This disc carries 72 cutting tips, 5° apart, round a cold saw blade for steel bar. Datum: disc centre; each tip's edge lies at radius 142.5 mm.

- Spindle: 32 mm H7 bore; four pins for 11 mm holes on a 63 mm circle; 110 mm flanges. Guide pads run beside both faces.
- Tip: foot 3.5 mm, back 2.6 mm, square to each other, heel R1.1. The heel's sharp corner is 2.76 mm behind the edge and 2.95 mm below it. The back leans 5° forward at the top. Leave 0.08 mm at foot and back.
- A grinding wheel passes behind each tip, 0.2 mm under its top plane, which falls rearward at 8°.
- Slot cut: 2.0 mm wide. Axial runout: up to 0.05 mm.
- Each chip needs 7 mm² of room, several times over when coiled.
- Load: 500 N rearward and 250 N inward on each of six tips; 430 Nm in all.
- Oil mist, warm rim.
- 4,000 a year.

The slot sets the thickness. At 1.75 mm the disc has 0.125 mm free on each side, more than the 0.05 mm runout, and keeps most of the stiffness the slot allows.

Hardened spring steel suits the pin load: 430 / (4 × 0.0315) = 3,400 N a pin, or 177 MPa on an 11 × 1.75 mm hole wall. I laser cut the outline, since 4,000 a year does not repay a die, then grind the faces and bore and mill the seats.

Each seat has two square walls and an R1.18 corner, the heel radius plus the gap. The shoulder behind it has a 1.2 mm flat on top and is about 2.9 mm thick at floor level. Its crest stays 0.12 mm under the wheel's path.

The gullet drops radially from the tip's toe, so the steel there gives with the tip. It is 5.5 mm deep with an R2 root and offers about 33 mm², over four times the chip. A shallow ring, 3 mm wide, runs round the front face at 266 mm diameter.

The part in build123d (millimetres):

```python
"""Plate."""

from build123d import *

BLADE_D = 285
TEETH = 72
PITCH = 360 / TEETH
PLATE_T = 1.75  # runs free in the kerf
BORE_D = 32  # saw bore 32 H7, on the spindle's pilot
PIN_HOLES, PIN_HOLE_D, PIN_CIRCLE_D = 4, 11, 63  # drive pin pattern 4/11/63
RING_D, RING_W = 266, 3  # bright flat ring in the front face, between the body and the toothed rim
RING_DEPTH, RING_CORNER_R = 0.1, 0.2
GULLET_DEPTH, GULLET_R = 5.5, 2
GULLET_SLOPE = 50  # degrees from radial; the wall under the tip is radial, which eases the braze at the toe
SHOULDER_ANGLE, SHOULDER_R = 25, 3
SHOULDER_DROP = 0.3  # under the tip's top, clear of the grooving wheel and of the ridge in the kerf
SEAT_LEAN = 5  # the seat's back wall, degrees from radial
BRAZE_GAP = 0.08  # filled by the silver braze, which is not drawn
TIP_H, TIP_L, HEEL_R = 2.6, 3.5, 1.1  # its brazed back and foot; the heel suits a 2 mm seat cutter
LAND_RAKE, LAND_L = -20, 0.3  # strengthens the edge
FACE_RAKE, FACE_L = 10, 0.85  # with the guide, it curls the chip to a radius of 2.3
GUIDE_ANGLE, GUIDE_L = 30, 1.0  # curls the chip
LOWER_GUIDE_ANGLE, LOWER_GUIDE_L = 20, 0.9  # keeps the coil off the gullet's floor
TOP_CLEARANCE = 8


def way(angle):
    return Vector(1, 0).rotate(Axis.Z, angle)


def meet(p, along_p, q, along_q):
    """Where two lines in the blade's plane cross."""
    return p + along_p * ((q - p).cross(along_q).Z / along_p.cross(along_q).Z)


EDGE = Vector(0, 0)
SEAT_ALONG, SEAT_UP = way(-SEAT_LEAN), way(90 - SEAT_LEAN)
TOP_ALONG = way(TOP_CLEARANCE)
LAND_END = EDGE + way(-90 - LAND_RAKE) * LAND_L
HOLLOW = LAND_END + way(-90 - FACE_RAKE) * FACE_L
GUIDE_END = HOLLOW + way(GUIDE_ANGLE - 90) * GUIDE_L
NOSE = GUIDE_END + way(LOWER_GUIDE_ANGLE - 90) * LOWER_GUIDE_L
HEEL = meet(NOSE - SEAT_ALONG * TIP_L, SEAT_UP, EDGE, TOP_ALONG) - SEAT_UP * TIP_H
TOE = HEEL + SEAT_ALONG * TIP_L
TOOTH_AT = Vector(0, BLADE_D / 2)  # the first cutting edge, from the plate's centre


def tooth_line(seat_stock=0):
    """One pitch of the plate's rim, clockwise: seat, gullet and the next tooth's shoulder."""
    front, slope = way(-90), way(90 - GULLET_SLOPE)
    gap = BRAZE_GAP - seat_stock
    corner = TOOTH_AT + HEEL - (SEAT_UP + SEAT_ALONG) * gap
    shoulder = TOOTH_AT + HEEL + SEAT_UP * (TIP_H - SHOULDER_DROP)
    crest = meet(corner, SEAT_UP, shoulder, way(SHOULDER_ANGLE))
    next_crest = crest.rotate(Axis.Z, -PITCH)
    lip = meet(corner, SEAT_ALONG, TOOTH_AT + TOE, front)
    centre = Vector(lip.X + GULLET_R, TOOTH_AT.Y - GULLET_DEPTH + GULLET_R)
    root = meet(lip, front, centre + way(-GULLET_SLOPE) * GULLET_R, slope)
    knee = meet(root, slope, next_crest, way(SHOULDER_ANGLE - PITCH))
    with BuildLine() as line:
        FilletPolyline(crest, corner, lip, radius=HEEL_R + gap)
        FilletPolyline(lip, root, knee, next_crest, radius=[GULLET_R, SHOULDER_R])
    return line.wire()


tooth = tooth_line()
with BuildPart() as plate:
    with BuildSketch():
        with BuildLine():
            add([tooth.rotate(Axis.Z, -k * PITCH) for k in range(TEETH)])
        make_face()
    extrude(amount=PLATE_T / 2, both=True)
    Hole(BORE_D / 2)
    with PolarLocations(PIN_CIRCLE_D / 2, PIN_HOLES):
        Hole(PIN_HOLE_D / 2)
    with BuildSketch(Plane.XZ):
        with Locations((RING_D / 2, PLATE_T / 2 - RING_DEPTH)):
            RectangleRounded(RING_W, PLATE_T, RING_CORNER_R, align=(Align.CENTER, Align.MIN))
    revolve(axis=Axis.Z, mode=Mode.SUBTRACT)

result = plate.part
```
